A clamp's arm is a steel hairpin, and an M8 spindle is pinched in its slot by a nut above and a nut below. One of these washers goes under each nut.
- The slot is 9 mm wide between two legs, each 3 mm thick, so the arm is 15 mm wide.
- The nuts are 13 mm across flats.
- The lower washer passes up to 1.7 kN from nut to arm.
- Under load the legs must not spread by more than about 1 mm.
- With the nuts slack, the washers must slide along the arm by hand.
- At the inner end of the slot, a link stands 13.4 mm from the spindle's axis.
- 40,000 a year, in cutting oil.

A nut 13 mm across flats covers only part of each leg, so the washer has to bridge the slot and bear on nearly the full width of both. I blank a 22.5 mm disc from 2 mm S355 strip, with an 8.4 mm hole for the spindle. Its edge stays 2 mm clear of the link.

Two opposite edges are bent up square to hold the legs together. Their inner faces are 15.8 mm apart: 0.4 mm of play on each side lets the washer slide, and limits spreading to 0.8 mm. The flanges reach 2.4 mm past the arm's face.

The inside bend radius is only 0.6 mm, so the flat runs almost to the arm's edges. The cold-forming grade of S355 takes that fold. A round blank is pierced and cut in one stroke, a second tool turns up both flanges, and the same washer serves above and below.

CAD program (CadQuery, mm):

```python
"""Flanged washer. A round blank, its flanges up as under the arm: they keep the slot from spreading."""

from math import pi
import cadquery as cq

WASHER_D, WASHER_T, WASHER_HOLE = 22.5, 2, 8.4  # ISO 273 fine hole for M8
FLANGE_Y, FLANGE_R = 7.3, 0.6  # the bends begin just inside the arm's edges; S355MC folds to a quarter of its thickness
FLANGE_H = WASHER_T + FLANGE_R + WASHER_D / 2 - FLANGE_Y - pi / 2 * (FLANGE_R + 0.38 * WASHER_T)


def flange_channel(floor, radius):
    """A section across the arm, with its corners about the axes of the washer's bends."""
    return (
        cq.Workplane("YZ")
        .center(0, floor + FLANGE_H)
        .rect(2 * (FLANGE_Y + radius), 2 * FLANGE_H)
        .extrude(WASHER_D, both=True)
        .edges("|X")
        .fillet(radius)
    )


outside, inside = flange_channel(0, FLANGE_R + WASHER_T), flange_channel(WASHER_T, FLANGE_R)
profile = (
    cq.Workplane("XZ")
    .rect(2 * WASHER_D, 2 * WASHER_T)
    .extrude(WASHER_D, both=True)
    .union(
        cq.Workplane("XZ", origin=(0, 0, FLANGE_H - WASHER_D / 2))
        .circle(WASHER_D / 2)
        .extrude(WASHER_D, both=True)
    )
)
washer = (
    cq.Workplane("XY")
    .circle(WASHER_D / 2)
    .circle(WASHER_HOLE / 2)
    .extrude(2 * FLANGE_H)
    .intersect(profile)
    .intersect(outside)
    .cut(inside)
)

result = washer
```
